Last gear of a small track drive, on the axle of the track's driven wheel. 100,000 a year, two to a robot.

Measure along the axle from the gear's inner end, where the axle's flats begin:

- Pinion: brass, 12 teeth, module 0.6, 20°, profile shift +0.3, centres 15.6 mm away. Its teeth run from 0 to 8.6 mm. The ratio must be 12:40.
- Axle: steel, 5.95 mm, with two flats 4.0 mm apart from 0 to 7.7 mm, where it ends.
- A bush face lies at −0.2 mm.
- A worm wheel on the pinion's shaft begins at 8.6 mm; the two shafts' float can bring it 0.35 mm nearer. Don't touch it.

Torque is 0.5 N m running and 1.2 N m for a moment when the robot turns, in both directions, at 30 rpm. It runs in grease in a closed case.

At 1.2 N m the teeth carry 1.2 / 0.012 = 100 N, and the axle's flats press hard near their edges: 1.5 x 1200 / (2.2² x 7.7), about 48 MPa. That second figure decides the material. I take PA6 with 30% glass, moulded, so the flats cost nothing extra.

Forty teeth of module 0.6 suit the 15.6 mm centres with a profile shift of −0.3, the opposite of the pinion's. The face is 7.8 mm wide, which uses nearly all of the pinion and stays 0.8 mm from the worm wheel. With a form factor of about 0.35, tooth bending is 100 / (7.8 x 0.6 x 0.35) = 61 MPa at the peak and 25 MPa running.

Both faces are recessed 2.8 mm between hub and rim. That leaves a central 2.2 mm web and a rim of about 2 mm, so the walls cool evenly. The bore is 0.06 mm under the axle for a press fit.

The part in FreeCAD (millimetres):

```python
"""Output gear, about the axle's centre line. Its inner end, the 0 of the measurements along the axle, lies at Z = -13.9; they count toward -Z."""

import math
import FreeCAD as App
import Part
from FreeCAD import Vector

AXLE_D = 6
AXLE_FLAT = 2
RUNNING_PLAY = 0.05
SPUR_M = 0.6
GEAR_TEETH = 40
SPUR_SHIFT = 0.3
GEAR_Z = -13.9
GEAR_W = 7.8


def polar(radius, angle):
    return Vector(radius * math.cos(math.radians(angle)), radius * math.sin(math.radians(angle)), 0)


def flatted(d, flat, z, height):
    """A round bar with two flats, upward from z."""
    bar = Part.makeCylinder(d / 2, height, Vector(0, 0, z))
    return bar.common(Part.makeBox(2 * d, 2 * flat, height, Vector(-d, -flat, z)))


def gear_outline(module, teeth, shift=0.0, backlash=0.1, first=0.0):
    """Involute teeth of 20 degrees with round roots; the first tooth's middle lies at the angle given."""
    pressure, pitch = math.radians(20), module * teeth / 2
    base, tip, root = pitch * math.cos(pressure), pitch + module * (1 + shift), pitch - module * (1.25 - shift)
    involute = lambda a: math.tan(a) - a
    thick = module * (math.pi / 2 + 2 * shift * math.tan(pressure)) - backlash
    half = lambda r: math.degrees(thick / (2 * pitch) + involute(pressure) - involute(math.acos(min(base / r, 1))))
    foot = root + 0.25 * module
    radii, step, edges = (foot, (foot + tip) / 2, tip), 360 / teeth, []
    for k in range(teeth):
        middle = first + k * step
        up, down = [polar(r, middle - half(r)) for r in radii], [polar(r, middle + half(r)) for r in radii[::-1]]
        edges += [Part.Arc(*up).toShape(), Part.LineSegment(up[-1], down[0]).toShape(), Part.Arc(*down).toShape(),
                  Part.Arc(down[-1], polar(root, middle + step / 2), polar(foot, middle + step - half(foot))).toShape()]
    return Part.Face(Part.Wire(edges))


bottom = GEAR_Z - GEAR_W
outline = gear_outline(SPUR_M, GEAR_TEETH, -SPUR_SHIFT, 0.08)
gear = outline.translated(Vector(0, 0, bottom)).extrude(Vector(0, 0, GEAR_W))
gear = gear.cut(flatted(AXLE_D - RUNNING_PLAY - 0.06, AXLE_FLAT - 0.03, bottom - 1, GEAR_W + 2))

# ring recesses in both faces, 2.8 deep
for z in (GEAR_Z - 2.8, bottom - 1):
    ring = Part.makeCylinder(9, 3.8, Vector(0, 0, z))
    ring = ring.cut(Part.makeCylinder(5.2, 3.8, Vector(0, 0, z)))
    gear = gear.cut(ring)

result = gear
Part.show(result)
```
